- The electrical end of a ceramic rod wound with resistance wire: it joins the wire to whatever is welded on its end face.
- Datum: the rod's shoulder, z = 0. The rod is 16 mm up to there, then 15.08 mm as far as z 4.5, with a 0.3 mm chamfer.
- Wire: 0.25 mm, wound on from the 16 mm diameter; its last turns are welded on the cap up to z 2.
- End face at z 6: takes either a 5 mm pin head or an 8 mm wide strip whose corners reach 6 mm from the axis.
- A 16.4 mm ceramic socket goes over it from z 2.5 outward.
- Up to 2.3 A, about 400 °C at the wire, cement all round.
- 16,000 a year; its grip must not crack the rod.

At 16,000 a year this is a press job: a round blank of 0.5 mm stainless strip, drawn to a cup in one stroke and trimmed. Grade 304 draws well, welds to the wire and resists oxidation at 400 °C.

The cup is 16 mm outside, flush with the rod, so the wire runs on without a step. Inside it is 15 mm, 0.08 less than the seat. That stretches the wall by 0.5%, beyond its yield, so the grip hardly depends on small errors in diameter, and the thin wall limits the squeeze on the ceramic.

It is 6 mm deep outside and 5.5 inside, while the rod's end stands 4.5 past the shoulder. The rim therefore meets the shoulder first, and the 1 mm inner corner radius stays clear of the rod. Outside, that corner is 1.5 mm, which leaves a flat of 6.5 mm radius, enough for the strip's corners.

The part in CadQuery (millimetres):

```python
"""Terminal cap. A drawn cup, pressed on the rod's end; the wire is welded to its wall.

Here z = 0 is the end face, and the rim, which meets the rod's shoulder, is at z = -6.
"""

import cadquery as cq

CORE_D = 16
CAP_H = 6
CAP_T = 0.5
CAP_R = 1

cap = (
    cq.Workplane("XY")
    .circle(CORE_D / 2)
    .extrude(-CAP_H)
    .faces(">Z")
    .edges()
    .fillet(CAP_R + CAP_T)
    .faces("<Z")
    .shell(-CAP_T)
)

result = cap
```
